Closes the left front of a quadcopter's deck, beside the spine that holds the action camera.

- Datum: craft's centre on the deck's top; x left, y aft, mm.
- The deck has an opening under this cover, from y -42 to -15. It reaches x 17.5 only between y -35 and -25.5, and tapers to x 10.5 in front and x 7 behind.
- Spine: flat flank at x 7.7, up to 21 high.
- One M3 x 10 screw at (22.5, -32) goes through cover and 2.5 deck into a post.
- A front wall, 3 high, runs along the deck's edge, square to the arm and 42.7 from the centre. It ends at x 15.7, where the deck's edge turns straight forward at x 15.5.
- A camera cheek, inner face at x 13.5, rises from deck level at y -64 forward.
- The camera's thumb screw lies across the craft at y -28, height 14.3. Its shoulder, 9 across, bears on the spine and must turn freely.
- No load but wind. 300 a year.

With almost no load, the shape follows its neighbours. A print in PETG suits 300 a year, and a flat underside lets it build without support.

The inner face stands at x 7.8, 0.1 mm off the spine. A wing 3 mm thick spreads over the deck's opening and takes the single screw, which still reaches 4.5 mm into the post. The wing's front edge follows the deck's bevel and ends level with the wall's top. The nose is cut at a slant, so it passes inside the cheek where that rises.

Above the wing, a faceted flank climbs toward the spine and covers its side. A fin 2.6 mm thick continues it past the camera mount. A round cut, 9.6 mm across, goes through the fin there and opens at its top, so the thumb screw's shoulder reaches the spine without rubbing.

CAD program (CadQuery, mm):

```python
"""Left cowl. Open round the shoulder of the action camera's thumb screw."""

import math
import cadquery as cq

ROOT2 = math.sqrt(2)
INNER_POST = (22.5, 32)
DECK_EDGE = 42.5
CAGE_HALF = 13.5
CHEEK_T = 2
CHEEK_OUT = CAGE_HALF + CHEEK_T
RIB_T = 3
FINGER_SLOT = 3.2
MOUNT_AT = (-28, 14.3)
SPINE_W = 3 * RIB_T + 2 * FINGER_SLOT
SPINE_STRAIGHT = (-58, 22)
FOOT_T = 3
COWL_FIN = 10.4


def facets(*points):
    """A faceted lump over its corner points."""
    corners = [cq.Vector(*p) for p in points]
    count = len(corners)
    sides = {}
    for i in range(count):
        for j in range(i + 1, count):
            for k in range(j + 1, count):
                a = corners[i]
                normal = (corners[j] - a).cross(corners[k] - a)
                if normal.Length < 1e-6:
                    continue
                normal = normal.normalized()
                heights = [(p - a).dot(normal) for p in corners]
                # a side of the lump has every corner on or behind its plane
                if min(heights) > -1e-6 or max(heights) < 1e-6:
                    sides[tuple(n for n, h in enumerate(heights) if abs(h) < 1e-6)] = normal

    faces = []
    for indices, normal in sides.items():
        ring = [corners[n] for n in indices]
        middle = sum(ring, cq.Vector(0, 0, 0)) * (1 / len(ring))
        u = (ring[0] - middle).normalized()
        v = normal.cross(u)
        ring.sort(key=lambda p: math.atan2((p - middle).dot(v), (p - middle).dot(u)))
        faces.append(cq.Face.makeFromWires(cq.Wire.makePolygon(ring, close=True)))
    return cq.Workplane(obj=cq.Solid.makeSolid(cq.Shell.makeShell(faces)))


def cowl():
    """The left cowl without its opening at the camera mount."""
    inner, bevel, (x, y) = SPINE_W / 2 + 0.1, DECK_EDGE * ROOT2, INNER_POST
    wing = (
        cq.Workplane("XY")
        .polyline([(inner, CHEEK_OUT - bevel), (CHEEK_OUT, CHEEK_OUT - bevel), (27.7, 27.7 - bevel), (COWL_FIN, -14.3), (inner, -14.3)])
        .close()
        .moveTo(x, -y)
        .circle(1.7)
        .extrude(FOOT_T)
        .edges("|Z")
        .edges(">X")
        .fillet(1.5)
    )
    flank = facets(
        (inner, -66.2, 0), (12, -66.2, 0), (CHEEK_OUT, -61.5, 0), (CHEEK_OUT, -27, 0), (inner, -18, 0), (COWL_FIN, -18, 0), (inner, -66.2, 5), (12, -66.2, 5),
        (15.2, -61.5, 4), (inner, -62.5, 10.3), (13, -62.3, 10.3), (inner, -50, 13), (11.5, -50, 13), (15, -27, FOOT_T), (inner, -18, FOOT_T), (COWL_FIN, -18, FOOT_T))
    rear = [(a, b, c) for b, c in ((-33, 0), (-31, 19.8), (-21.8, 16.8), (-14.3, 4.7), (-14.3, 0)) for a in (inner, COWL_FIN)]
    fin = facets(*rear, *[(a, SPINE_STRAIGHT[0], c) for c in (0, 11.2) for a in (inner, inner + 1)])
    return wing.union(flank).union(fin)


blank = cowl()
opening = cq.Workplane("YZ").center(*MOUNT_AT).circle(4.8).extrude(15, both=True)

result = blank.cut(opening)
```
